On the right side of an elliptical trainer, one shaft joins the crank to its drive pulley and also carries a free-turning flywheel. All places are in mm from the crank bracket's inner face, outward.

- 0 to 25: crank bracket, bore 30.3, welded.
- 25 to 33: pulley flange, bore 30.3, welded.
- 33 to 37: pulley, centred by its 30.16 bore.
- 41 to 99: two bearings of bore 25 with a spacer between; inner rings 33.6 across.
- 101 to 149: flywheel on two bearings of bore 20 with a spacer; inner rings 27 across, clamped from the outer end by a washer.
- At the inner end a light disc is held by a screw.
- Loads: 250 N·m of reversing bending at 41; 60 N·m of torque from bracket to flange; 500 N of belt pull at 139.

Yearly need: 10,000, for dry rooms.

Pulley, bearings and flywheel go on from the outer end, the bearings with a light press (seats k6 after plating), so the shaft steps down outward: 45 mm to 37, 30 mm to 41, 25 mm to 101 and 20 mm to 148.5. The steps at 41 and 101 each make a 2.5 mm shoulder that meets only a bearing's inner ring.

The 25 mm part runs 2 mm past the crank bearings, which holds the flywheel clear of them. The shaft stops 0.5 mm short of the last bearing's face, so that the washer clamps the rings.

The highest stress is at the step at 41: 250,000 / 1,534 mm³ = 163 MPa, reversing. At 101, the belt gives 500 × 38 / 785 = 24 MPa. Torque adds only 3.4 MPa in the 45 mm part. I use 42CrMo4 for the sake of the step at 41, turned, preheated for the two welds and zinc plated. Each end has an M8 blind thread, for the disc and for the flywheel's washer.

The corner at 41 has a 0.8 mm radius, which clears the bearing's 1 mm corner. A sharp corner would about treble the 163 MPa to 490, while turned 42CrMo4, quenched and tempered, endures some 430; the radius brings the peak to 163 × 2.1 = 342 MPa.

The shaft is 45 mm thick from 0 to 37 for the sake of its welds. At 30 mm, the bending would give 250,000 / 2,651 = 94 MPa at the flange's weld, reversing, so a range of 189 MPa, and a weld toe bears a range of only some 80 MPa for two million turns. At 45 mm the range is 2 × 250,000 / 8,946 = 56 MPa. A 3 mm radius leads down to the 30 mm shoulder, where the bending peaks at 94 × 1.7 = 160 MPa.

The bores of bracket, flange and pulley must be 15 mm wider to take this shaft: 45.3, 45.3 and 45.16 mm. I ask this of their designers.

CAD program (CadQuery, mm):

```python
"""Right stub."""

from math import radians, tan
import cadquery as cq

PITCH = {8: 1.25}

TOWER_Y = 305
TOWER_W = 40
TOWER_IN = TOWER_Y - TOWER_W / 2
BRACKET_Y = 231
HOUSING_Y = TOWER_IN - 13
FLYWHEEL_Y = 332
FLYWHEEL_L = 48
PILOT_D, PILOT_L = 45, 37  # takes the welds of bracket and flange, and centres the pulley
SHOULDER_D = 30
DRAW = 0.5
# steps (diameter, z where it ends), from z = 0
RIGHT_STUB = [(PILOT_D, PILOT_L), (SHOULDER_D, HOUSING_Y - BRACKET_Y), (25, FLYWHEEL_Y - BRACKET_Y), (20, FLYWHEEL_Y + FLYWHEEL_L - BRACKET_Y - DRAW)]
# corners rounded against fatigue (z, diameter, radius); the second clears the bearing's 1 mm corner
CORNERS = [(PILOT_L, SHOULDER_D, 3), (HOUSING_Y - BRACKET_Y, 25, 0.8)]


def tand(angle): return tan(radians(angle))


def blind_thread(d):
    """Threads stand at their major diameter; a blind hole ends in the drill's point."""
    thread_depth = 2 * d + 2
    r, depth = d / 2 - PITCH[d] / 2, thread_depth + 3 * PITCH[d]
    return (
        cq.Workplane("XZ")
        .polyline([
            (0, 0),
            (d / 2, 0),
            (d / 2, thread_depth),
            (r, thread_depth),
            (r, depth),
            (0, depth + r / tand(59)),
        ])
        .close()
        .revolve(360, (0, 0, 0), (0, 1, 0))
    )


edge = 0.5

part = cq.Workplane("XY")
start = 0
for d, end in RIGHT_STUB:
    part = part.union(cq.Workplane("XY", origin=(0, 0, start)).circle(d / 2).extrude(end - start))
    start = end
part = part.faces("<Z or >Z").edges().chamfer(edge)
for z, d, r in CORNERS:
    reach = d / 2 + 1  # leaves out the wider circle at the same height
    corner = cq.selectors.BoxSelector((-reach, -reach, z - 0.5), (reach, reach, z + 0.5), boundingbox=True)
    part = part.edges(corner).fillet(r)

# Blind threads in the ends
thread = blind_thread(8)
length = RIGHT_STUB[-1][1]
result = part.cut(thread).cut(thread.mirror("XY").translate((0, 0, length)))
```
